- Job: joins a removable feeler arm to the steered fork of a pallet-wrapping cart.
- Datum: a point on the underside of the fork's 10 mm top plate; x runs along the arm, y across it.
- The plate has three 11 mm holes at (15, −25), (65, −25) and (40, 25). The part lies flat against its underside.
- The arm is a steel tube of 32 mm. It runs along y = 0 from x = 0, touching the part from below, and stays on it for good.
- The arm carries a wheel with its clamp, 4.2 kg together, at (624, −430) and weighs about 1.8 kg itself. The wheel is pushed sideways with up to 90 N.
- Indoors, with knocks.
- 200 a year.

The tube takes the middle of the underside, so the joint should need no nuts there. I make the part a flat plate with three tapped M10 holes, and the screws come from above. The tube's flanks lie at y = ±16 and the threads start at ±20, which leaves 4 mm between them.

The weights tilt the joint with about 35 N m. Even if one screw took it all on a lever of 50 mm, it would pull with only 0.7 kN. So the thread sets the thickness: 10 mm gives M10 one diameter of engagement.

The outline is 80 x 76 mm, with at least 8 mm of metal round each hole and 80 mm of length for the welds along the tube. S235 welds easily. It is laser-cut, then tapped in a jig, and its corners are rounded to 8 mm for the coating.

The part in OpenSCAD (millimetres):

```openscad
// Feeler foot. z points up from its underside, where the tube lies; the brief's datum is on its top, at z = 10.

$fn = 96;

STEER_T = 10;
FOOT_L = 80;
FOOT_W = 76;
FOOT_BOLTS = [[15, -25], [65, -25], [40, 25]];

// Circles of one diameter at several spots.
module rings(spots, diameter) {
    for (p = spots)
        translate(p)
            circle(d = diameter);
}

module rectangle_rounded(length, width, radius) {
    offset(r = radius)
        square([length - 2 * radius, width - 2 * radius], center = true);
}

module foot() {
    linear_extrude(height = STEER_T)
        difference() {
            translate([FOOT_L / 2, 0])
                rectangle_rounded(FOOT_L, FOOT_W, 8);
            rings(FOOT_BOLTS, 10);
        }
}

foot();
```
